- One of four feet that keep a small bench centrifuge from sliding and soak up its vibration.
- Fixing: a 6 mm hole through 2 mm of rubber and 1.9 mm of steel above it. The foot goes in from below by hand and must stay in when the machine is lifted.
- Height: the rubber's underside stands 7 mm above the bench. Screw heads hang 0.9 mm below it.
- Room: a circuit board lies 8.1 mm above the steel.
- Load: a 20 N push on the machine's front edge leaves two feet to carry it and the 8 N weight, so 14 N each.
- Wet benches, ethanol, 5 to 40 °C.
- 40,000 a year.

Grip and damping on a wet bench call for rubber, and EPDM bears water and ethanol. Compression moulding suits a small solid shape; the mould parts along the axis, so the barb draws freely.

The body is 7 mm high and 17 mm across at the top, which spreads the load round the hole. It narrows a little toward the bench and has a 2 mm round at the bottom. The flat left there, about 12 mm across, carries 14 N at 0.13 MPa, so the foot hardly sinks.

A 6 mm stem fills the hole and is 3.9 mm long, equal to the rubber and steel together. Above it a barb stands out 0.8 mm all round and holds on the steel. Its tip tapers to 4 mm so that it starts easily, and it ends 3 mm above the plate, well below the board. No screw or glue is needed.

CAD program (FreeCAD, mm):

```python
"""Foot."""

import FreeCAD as App
import Part
from FreeCAD import Vector

body_z = 7
skin_t = 2
plate_t = 1.9
plate_z = body_z + skin_t
plate_top = plate_z + plate_t
foot_d, stem_d = 17, 6


def turned(*profile):
    """A profile of (radius, height) revolved about Z."""
    points = [Vector(r, 0, z) for r, z in profile]
    face = Part.Face(Part.makePolygon(points + points[:1]))
    return face.revolve(Vector(0, 0, 0), Vector(0, 0, 1), 360)


neck = plate_top
foot = turned((0, 0), (foot_d / 2 - 0.8, 0), (foot_d / 2, body_z), (stem_d / 2, body_z), (stem_d / 2, neck), (stem_d / 2 + 0.8, neck),
              (stem_d / 2 + 0.8, neck + 0.6), (stem_d / 2 - 1, neck + 3), (0, neck + 3))
bottom_edges = [e for e in foot.Edges if abs(e.CenterOfMass.z) < 0.001 and isinstance(e.Curve, Part.Circle)]
foot = foot.makeFillet(2, bottom_edges)

result = foot
Part.show(result)
```
